- Joins four finger knuckles to the frame of a prosthetic hand; 20 a year.
- Datum: z = 0 where the knuckles' feet rest; x toward the thumb, y toward the back.
- Knuckles at x = 32, 11, −13 and −32, y = 0. Each foot is 17.2 mm wide, from y = −4 to 7.5, with a 10 × 5.4 mm tenon (corners R2.6) reaching z = −4.5 and an M3 thread up its middle.
- Through a gap in the back of each foot an 11.2 mm wide bracket dips to z = −2.5, from y = 5 as far back as y = 15.8.
- Frame plate: y = 8.5 to 14.5. Its three tongues span x = −26.5 to −18, −6 to 4 and 17 to 24.5, top out at z = −7, and have M3 threads at x = −22.5, −1 and 21.5.
- Covers take M2.5 screws: one in front at x = −22.5, z = −7, two behind at x = −12 and 10, z = −6.
- Room: the covers wrap round the bar. Their outside spans x −43 to 45, y −7 to 20 at z = 0, and under the little finger draws in to about x = −40 at z = −10. Each finger's motor lead, 1 mm thick, slides down the bar's front at y = −4.55, 3.3 mm from its knuckle's middle toward the thumb.
- Loads: 50 N on one fingertip, about 79 mm up; 150 N on the palm.

Four knuckles must stand true to one another and to the frame, so I mill one 10 mm deep bar from 6061, with all four tenon pockets cut in one set-up.

Each pocket is 10.06 × 5.46 mm and 4.8 mm deep. The tenon ends 0.3 mm above its floor, so the knuckle's foot seats on the top face. The M3 screw comes from below, its head in a 6 mm counterbore, with 3.1 mm of metal between head and pocket.

From y = 0 back, under and behind each knuckle, a 12.2 mm wide relief, 2.9 mm deep and open at the back, clears the bracket by 0.5 mm a side and about 0.4 mm below.

The frame's tongues enter 3 mm into pockets 6.04 mm wide. These grip the plate's two faces, so the palm push does not rest on the three M3 screws alone.

Under the little finger only the top 6 mm reaches out to x = −39.5; the rest ends at −36.5. The covers' threads are tapped straight into the front and back faces.

The model, in CadQuery:

```python
"""Knuckle bar. The brief's z = 0 is z = 104.5 here (BAR_TOP); x and y are the same. The spine is the frame plate."""

import cadquery as cq

KNUCKLE_Z = 112  # the knuckles' axes, 7.5 above their feet
FINGER_X = {"index": 32, "middle": 11, "ring": -13, "little": -32}
LEAD_IN = 0.3
CUTTER_R = 1.55
BLOCK_FOOT = -7.5
TENON = 10
TENON_THICK = 5.4
TENON_R = 2.6
TENON_PLAY = 0.06
TENON_FLOOR = -12.3
DIGIT_SCREW_Z = -15.4
SWING_ROOM = 12.2
SWING_FLOOR = -10.4
BAR_TOP, BAR_LOW, BAR_FRONT, BAR_BACK, BAR_ENDS, BAR_CORNER = KNUCKLE_Z + BLOCK_FOOT, 94.5, -3.9, 16.5, (-36.5, 41), 5
LEDGE_END, LEDGE_LOW, LEDGE_CORNER = -39.5, 98.5, 4  # the bar's top reaches on under the little finger
FRAME_SCREW_XS = (-22.5, -1, 21.5)
SPINE_FRONT = 8.5
SPINE_BACK = 14.5
SPINE_END = 24.5
SPINE_PLAY = 0.04
SPINE_LUGS = [(17, SPINE_END), (-6, 4), (-26.5, -18)]
SPINE_TOP = BAR_LOW + 3
SPINE_Y = (SPINE_FRONT + SPINE_BACK) / 2
PALM_SCREW = (-22.5, 97.5)
BACK_SCREW_XS = (-12, 10)
BACK_SCREW_Z = 98.5
SHELL_TAPPED = 7
SCREWS = {2: (0.4, 2.3, 3.8, 1.5, 4.48), 2.5: (0.45, 2.8, 4.5, 2, 5.6), 3: (0.5, 3.4, 5.5, 2.5, 6.72)}


def block(low, high):
    """A box between two opposite corners."""
    size = [b - a for a, b in zip(low, high)]
    return cq.Workplane("XY", origin=low).box(*size, centered=False)


def core_depth(d, depth):
    return depth + 2 * SCREWS[d][0]


def tapped(at, inward, d, depth):
    """A blind thread, and the drilled hole under it, along y."""
    core = d - SCREWS[d][0]
    drilled = core_depth(d, depth)
    profile = [
        (0, 0),
        (d / 2, 0),
        (d / 2, depth),
        (core / 2, depth),
        (core / 2, drilled),
        (0, drilled + 0.3 * core),
    ]
    return (
        cq.Workplane("XY", origin=at)
        .polyline([(r, inward * h) for r, h in profile])
        .close()
        .revolve(360, (0, 0, 0), (0, 1, 0))
    )


def tenon_pocket(x):
    length, thick = TENON + TENON_PLAY, TENON_THICK + TENON_PLAY
    return (
        block((x - length / 2, -thick / 2, KNUCKLE_Z + TENON_FLOOR), (x + length / 2, thick / 2, BAR_TOP))
        .edges("|Z")
        .fillet(TENON_R + TENON_PLAY / 2)
    )


def swing_room(x):
    return (
        block((x - SWING_ROOM / 2, 0, KNUCKLE_Z + SWING_FLOOR), (x + SWING_ROOM / 2, BAR_BACK + SWING_ROOM, BAR_TOP))
        .edges("|Z")
        .fillet(TENON_R)
    )


def spine_pocket(left, right):
    """It grips the spine's two faces, and so takes the bending."""
    return (
        block(
            (left - CUTTER_R, SPINE_FRONT - SPINE_PLAY / 2, BAR_LOW),
            (right + CUTTER_R, SPINE_BACK + SPINE_PLAY / 2, SPINE_TOP),
        )
        .edges("|Z")
        .fillet(CUTTER_R)
    )


def make_knuckle_bar():
    ledge = (
        block((LEDGE_END, BAR_FRONT, LEDGE_LOW), (BAR_ENDS[1], BAR_BACK, BAR_TOP))
        .edges("|Z and <X")
        .fillet(LEDGE_CORNER)
        .edges("|Z and >X")
        .fillet(BAR_CORNER)
    )
    bar = (
        block((BAR_ENDS[0], BAR_FRONT, BAR_LOW), (BAR_ENDS[1], BAR_BACK, LEDGE_LOW))
        .edges("|Z")
        .fillet(BAR_CORNER)
        .union(ledge)
    )

    # the spine's pockets, with a lead-in round their mouths
    for lug in SPINE_LUGS:
        bar = bar.cut(spine_pocket(*lug))
    mouths = cq.selectors.BoxSelector(
        (BAR_ENDS[0], SPINE_FRONT - 1, BAR_LOW - 1),
        (BAR_ENDS[1], SPINE_BACK + 1, BAR_LOW + 1),
        boundingbox=True,
    )
    bar = bar.edges(mouths).chamfer(LEAD_IN)

    for x in FINGER_X.values():
        bar = bar.cut(tenon_pocket(x)).cut(swing_room(x))

    # the digits' screws from below, the frame's from above
    underside = cq.Workplane(cq.Plane(origin=(0, 0, BAR_LOW), xDir=(1, 0, 0), normal=(0, 0, -1)))
    bar = (
        bar.copyWorkplane(underside)
        .pushPoints([(x, 0) for x in FINGER_X.values()])
        .cboreHole(SCREWS[3][1], 6, KNUCKLE_Z + DIGIT_SCREW_Z - BAR_LOW)
    )
    bar = (
        bar.copyWorkplane(cq.Workplane("XY", origin=(0, 0, BAR_TOP)))
        .pushPoints([(x, SPINE_Y) for x in FRAME_SCREW_XS])
        .hole(SCREWS[3][1])
    )

    bar = bar.cut(tapped((PALM_SCREW[0], BAR_FRONT, PALM_SCREW[1]), 1, 2.5, SHELL_TAPPED))
    for x in BACK_SCREW_XS:
        bar = bar.cut(tapped((x, BAR_BACK, BACK_SCREW_Z), -1, 2.5, SHELL_TAPPED))
    return bar


result = make_knuckle_bar()
```
